Behind a turning turret, two side plates hold the foot pin of a lift cylinder and of a hydraulic check that stands beside it. With the pin's axis as datum, the turret's side plate begins 235 mm forward and 763 mm up, and this part is welded to its outer face, 114 mm from the middle plane. A boss of 49.6 mm carries the pin. Cross plates are welded between the two side plates, 183 to 313 mm and 607 to 805 mm up, and brace them sideways. The turret's axis lies 360 mm forward; round it, 687 to 697 mm up, is a fixed disc of 186 mm radius, which the part must pass as it turns. A hose clip needs an M6 thread 142 mm forward and 698 mm up. The check pulls this plate upward with 16.5 kN in a normal hold and 22 kN at its relief setting. Forty a year, indoors.

The pull is upward at the pin, but the only place to fix the plate is well forward of it, so the plate works as a crank in bending. I cut it from 9.53 mm S355 in one piece, because a bend or joint here would sit in the most loaded place.

The upright is 109 mm wide. Its front edge lies 204 mm forward of the pin, which leaves about 7 mm to the disc. The neck under the turret is the weakest section, about 95 mm across. At 22 kN it sees about 280 MPa, and about 210 MPa in a normal hold, against a yield of 355. This counts on the cross plates: fixed only at the turret, with its foot free to sway, so thin a plate would buckle sideways at about 7 kN.

The top spreads into a lap 80 mm long for the welds. All corners have 20 mm radii, which eases the stress at the neck's inside corner. The boss sits in a 50 mm hole and is welded.

The model, in FreeCAD:

```python
"""Hanger, drawn flat about the pin's axis: x runs backward, y up. The points listed below are measured from the turret's axis and the floor."""

import FreeCAD as App
import Part
from FreeCAD import Vector

T10 = 9.53
CYLINDER_Y, CYLINDER_Z = 360, 1752  # the lift cylinder's foot pin
HANGER = [(45, 2690), (45, 2530), (156, 2495), (156, 1850), (330, 1705), (405, 1705), (405, 1790), (265, 1930), (265, 2500), (125, 2690)]
HANGER_R = 20
BOSS_D = 50
CLIP_SCREW = 6
CLIP_OFFSET = 22
HANGER_CLIP = (240, 2450)
HANGER_CLIP_SCREW = (HANGER_CLIP[0] - CLIP_OFFSET - CYLINDER_Y, HANGER_CLIP[1] - CYLINDER_Z)

points = [Vector(y - CYLINDER_Y, z - CYLINDER_Z, 0) for y, z in HANGER]
outline = Part.Face(Part.makePolygon(points + [points[0]]))
plate = outline.extrude(Vector(0, 0, T10))
corners = [e for e in plate.Edges if e.BoundBox.ZLength > T10 / 2]
plate = plate.makeFillet(HANGER_R, corners)

boss_hole = Part.makeCylinder(BOSS_D / 2, T10 + 2, Vector(0, 0, -1))
screw_hole = Part.makeCylinder(CLIP_SCREW / 2, T10 + 2, Vector(*HANGER_CLIP_SCREW, -1))
plate = plate.cut(boss_hole).cut(screw_hole)

result = plate
Part.show(result)
```
